A double 16B roller chain between fixed centres grows longer as it wears, and something must take up its slack run inside a closed oil bath. The chain is 64 mm wide over its plates and runs at 3.2 m/s; under its slack side there are 20 mm down to the case floor, and 48 mm from the chain's middle to the nearest side wall. An M12 screw comes up through the floor under the chain's middle, is set from outside and carries the part on its tip, which is bonded in with thread lock 1.9 mm below the top of the new part. Each of 300 machines a year has one.

A round pad needs no guide: it works at whatever angle it ends up on the screw. With a diameter of 80 mm it keeps 8 mm from the side wall, and at 16 mm high it leaves 4 mm above the floor when the chain is new.

The chain's plates slide on its top. That face is flat over 60 mm, so it bears on plates of both strands. Around it the edge slopes down 4 mm over the last 10, so the links ride up on it instead of catching, whichever way the pad faces.

Cast iron runs well against steel in oil, because its graphite helps when the film is thin, and the cheap pad wears before the chain. It is turned from continuous-cast bar, tapped M12 through the middle and parted off. The thread lock makes pad and screw turn as one. Without it the chain's friction could hold the pad while the screw is set, and the screw would climb through to the chain instead of lifting the pad. The screw's tip starts 1.9 mm below the running face, so the pad must be replaced once it has worn 1.5 mm, before the chain runs on the screw.

The model, in FreeCAD:

```python
"""Chain slipper."""

import FreeCAD as App
import Part
from FreeCAD import Vector

EDGE = 0.5
SLIPPER = (80, 16)


def half_section(profile):
    points = [Vector(diameter / 2, 0, z) for diameter, z in profile]
    return Part.Face(Part.makePolygon(points + points[:1]))


def turned(profile):
    return half_section(profile).revolve(Vector(0, 0, 0), Vector(0, 0, 1), 360)


CHAIN_SLIPPER = [(12, 0), (SLIPPER[0] - 2 * EDGE, 0), (SLIPPER[0], EDGE), (SLIPPER[0], SLIPPER[1] - 4), (SLIPPER[0] - 20, SLIPPER[1]), (12, SLIPPER[1])]


def make_chain_slipper():
    """Runs in the oil under the chain's slack side; its screw takes up the wear."""
    return turned(CHAIN_SLIPPER)


result = make_chain_slipper()
Part.show(result)
```
